The electrical cabinet on our glass loader has a floor of 2 mm sheet, 1250 mm wide and 198 mm deep, held along its back edge and, at the front, only by a post in the middle. Two doors stand on pins in that floor, about 50 N each, and the whole cabinet travels with the machine. The pins are 612 mm to each side of the middle and 189 mm in front of the cabinet's back; their heads, 10 mm across, stand out 2 mm below the floor. By itself the floor would sag and rattle, and the doors would bind. Add something underneath that keeps it flat.

The floor has four M5 threads from below: 440 mm to each side of the middle, 40 and 160 mm in front of the cabinet's back. The doors' front faces lie 200 mm in front of the back, and nothing may stand out beyond them. There are 200 mm free below. It has to come off for repairs. One per machine, 60 a year.

What the thin floor lacks is stiffness across its width, and most of all at the front, where only the middle is held. I screw a plate under it and turn the front edge down, so that it becomes an angle. The lip is 32 mm deep and stiffens the plate far more than extra thickness would.

The sheet is 5 mm S235, 1200 mm wide, which leaves 160 mm beyond the outer screws at each end. In depth it runs from 5 mm before the cabinet's back to 192 mm, so the lip stays 8 mm behind the doors' faces.

The doors' pins set the width. A shelf of 960 mm, just past the outer screws, ends 132 mm short of them, where 50 N bend the bare floor down by about 1.4 mm (a strip 198 mm wide, clamped at the shelf's end). At 1200 mm it reaches to 12 mm from the pins' middles, and stays 7 mm clear of their heads.

The floor's four threads all lie far from the middle post, the only thing that holds the front up. So the shelf has a fifth 5.5 mm hole in the middle, 160 mm in front of the back; held there, the angle gives about 0.5 mm at each pin. I ask the floor's designer for a fifth M5 thread from below to match.

The other four 5.5 mm holes match the threads that the floor has, and five M5 screws from below hold the shelf, so it comes off without opening the cabinet. It is laser-cut with its holes, bent once with an inner radius of 5 mm, and painted. No welding, and no tool beyond the press brake.

CAD program (FreeCAD, mm):

```python
"""Cabinet shelf."""

import math

import FreeCAD as App
import Part
from FreeCAD import Vector

DOWN = Vector(0, 0, -1)
CLEAR = {4: 4.5, 5: 5.5, 6: 6.6, 8: 9, 10: 11, 12: 13.5, 16: 17.5, 20: 22}  # ISO 273
POST_THICK = 5
CABINET_DEPTH = 200
CABINET_BOTTOM = 340
CABINET_SHELF = (1200, 32)  # width, lip; its ends stay 7 clear of the door pins' heads
CABINET_SHELF_SCREWS = [(x, y) for x in (-440, 440) for y in (-40, -160)] + [(0, -160)]  # the last hangs it beside the middle post


def make_cabinet_shelf():
    """It stiffens the cabinet's floor; its lip shows under the doors.

    x is measured from the cabinet's middle, y from its back, with the doors toward -y, and z from the ground: the floor's underside is at 340.
    """
    front = 8 - CABINET_DEPTH
    back = -POST_THICK
    top = CABINET_BOTTOM
    bottom = CABINET_BOTTOM - CABINET_SHELF[1]
    thick = POST_THICK
    x0 = -CABINET_SHELF[0] / 2

    # Bent sheet: the inner radius is one thickness
    inner = thick
    outer = 2 * thick
    cy, cz = front + outer, top - outer
    c45 = math.cos(math.radians(45))

    def at(y, z):
        return Vector(x0, y, z)

    profile = Part.Wire([
        Part.LineSegment(at(back, top), at(cy, top)).toShape(),
        Part.Arc(at(cy, top), at(cy - outer * c45, cz + outer * c45), at(front, cz)).toShape(),
        Part.LineSegment(at(front, cz), at(front, bottom)).toShape(),
        Part.LineSegment(at(front, bottom), at(front + thick, bottom)).toShape(),
        Part.LineSegment(at(front + thick, bottom), at(front + thick, cz)).toShape(),
        Part.Arc(at(front + thick, cz), at(cy - inner * c45, cz + inner * c45), at(cy, top - thick)).toShape(),
        Part.LineSegment(at(cy, top - thick), at(back, top - thick)).toShape(),
        Part.LineSegment(at(back, top - thick), at(back, top)).toShape(),
    ])
    shelf = Part.Face(profile).extrude(Vector(CABINET_SHELF[0], 0, 0))

    holes = [Part.makeCylinder(CLEAR[5] / 2, POST_THICK, Vector(x, y, CABINET_BOTTOM), DOWN)
             for x, y in CABINET_SHELF_SCREWS]
    return shelf.cut(holes)


result = make_cabinet_shelf()
Part.show(result)
```
